Wanted: the seat in which a toy figure rides round on a carousel.
- Datum: the seat's axle, which points outward along x; z up. The seat's middle is 99 mm from the ride's centre.
- Two flat bars hang down at x = ±9, each 3 mm thick along x and 4.6 mm wide. Their shoulders are at z = −20.5.
- Below the shoulders each bar is a 3.8 mm wide fork that ends at z = −29.1. Its barbs spread to 4.6 mm just below −27.6 and must catch there.
- A 5 g figure sits loose in it at up to 50 rpm and must not slide out sideways.
- The boarding platform is 57 mm below the axle. Leave at least 25 mm above it when the seat hangs plumb.
- A child pushes the bars in by hand.
- 250,000 a year.

At 50 rpm the outward pull is 0.28 of the figure's weight at the seat's middle, so the figure feels a 16° slope. The sockets for the bars stand 9 mm above the floor and 12 mm apart, and stop a figure that sits between them. The floor is a trough of 31.6 mm radius, curved along x, and a 1.4 mm lip follows its edge.

The pan is about 25 by 28 mm, with a 1.4 mm floor and 1.1 mm walls. Its lowest point is at z = −29.7, which leaves 27 mm above the platform.

Two sockets stand up inside to z = −18.5. Each has a wide mouth, a floor for the bar's shoulder, a slot 0.15 mm larger than the fork, and a recess below where the barbs open. Pads under the sockets give that recess its depth.

Injection moulded ABS suits this: the core forms the inside and the slots, the cavity forms the recesses from below, and no slide is needed. The parting follows the curved rim.

The model, in build123d:

```python
"""Seat pan."""

from build123d import *

PITCH = 9
DRAFT = 0.6  # degrees
BAR_THICK = 3
BAR_WIDTH = 4.6
TENON, TENON_PLAY, SHOULDER_DROP, CATCH_DROP = 3.8, 0.15, 20.5, 27.6  # the bar's forked end, which snaps through the pan
PAN_DROP, PAN_CURVE, PAN_FLOOR, PAN_RIM, PAN_WALL = 29.7, 33, 1.4, 2.8, 1.1
PAN_CORNERS = [(0, -16, 12), (9, -12.6, 4), (12.4, -5.6, 8), (12.4, 5, 8), (9.6, 10, 2), (3.2, 10.8, 0.4), (1.8, 12.8, 1.5)]  # one half: x, y, radius
PAN_SOCKET, PAN_SOCKET_DROP, PAN_PAD = (5.4, 9.4), 18.5, (5.4, 8.6)


def level(z):
    return Plane.XY.offset(z)


def rounded_polygon(corners):
    """A sketch through corners given as (x, y, radius)."""
    with BuildSketch() as flat:
        Polygon(*[c[:2] for c in corners], align=None)
        for x, y, radius in corners:
            if radius:
                fillet(flat.vertices().sort_by_distance((x, y, 0))[0], radius)
    return flat.sketch


def pan_outline(inset=0):
    """Bowed at the front, with a nose in the middle of the back."""
    with BuildSketch() as outline:
        add(rounded_polygon(PAN_CORNERS + [(-x, y, radius) for x, y, radius in reversed(PAN_CORNERS[1:])]))
        if inset:
            offset(amount=-inset)
    return outline.sketch


def pan_dish(above):
    """All that lies more than so far above the pan's underside; z = 0 is the seat's axle."""
    with BuildPart() as dish:
        with Locations((0, 0, PAN_CURVE - PAN_DROP)):
            Cylinder(PAN_CURVE - above, 4 * PAN_DROP, rotation=(90, 0, 0))
    return dish.part


def pan_form(inset=0, above=0):
    """The pan's outer body up to the sockets' mouths or, with wall and floor, the room in it."""
    with BuildPart() as form:
        extrude(Pos(0, 0, -PAN_DROP) * pan_outline(inset), amount=PAN_DROP - PAN_SOCKET_DROP, dir=(0, 0, 1), taper=-DRAFT)
        add(pan_dish(above), mode=Mode.INTERSECT)
    return form.part


def pan_seats():
    """The rooms for the hangers' bars: a wide mouth whose floor takes the shoulder, a way for the tenon, and a recess for its barbs."""
    with BuildPart() as seats:
        for start, end, size, taper in ((PAN_SOCKET_DROP, SHOULDER_DROP, (BAR_THICK + 0.4, PAN_SOCKET[1] - 2.1), DRAFT),
                                        (CATCH_DROP, SHOULDER_DROP, (BAR_THICK + TENON_PLAY, TENON + TENON_PLAY), -DRAFT),
                                        (CATCH_DROP, PAN_DROP, (BAR_THICK + TENON_PLAY, BAR_WIDTH + 0.8), -DRAFT)):
            with BuildSketch(level(-start)):
                with GridLocations(2 * PITCH, 0, 2, 1):
                    Rectangle(*size)
            extrude(amount=start - end, taper=taper)
    return seats.part


with BuildPart() as sockets:
    for size, radius, shift in ((PAN_SOCKET, 0.8, 0), ((2, 2.8), 0.6, PAN_SOCKET[0] / 2 - 0.6)):  # with a rib on the outer face
        with BuildSketch(level(-PAN_SOCKET_DROP)):
            with GridLocations(2 * (PITCH + shift), 0, 2, 1):
                RectangleRounded(*size, radius)
        extrude(amount=PAN_SOCKET_DROP - PAN_DROP, taper=-DRAFT)
    add(pan_dish(PAN_FLOOR / 2), mode=Mode.INTERSECT)
with BuildPart() as pan:
    add(pan_form())
    add(pan_dish(PAN_RIM), mode=Mode.SUBTRACT)
    add(pan_form(PAN_WALL, PAN_FLOOR), mode=Mode.SUBTRACT)
    with BuildSketch(Plane.XZ):  # flutes of the underside
        with Locations((0, PAN_CURVE - PAN_DROP)):
            with PolarLocations(PAN_CURVE + 1.15, 4, 270 - 8, 16, endpoint=True):
                Circle(1.5)
    extrude(amount=PAN_DROP, both=True, mode=Mode.SUBTRACT)
    add(sockets.part)
    with BuildSketch(level(0.4 - PAN_DROP)):  # a pad under each socket
        with GridLocations(2 * PITCH, 0, 2, 1):
            RectangleRounded(*PAN_PAD, 0.6)
    extrude(amount=2.2, taper=-DRAFT)
    add(pan_seats(), mode=Mode.SUBTRACT)

result = pan.part
```
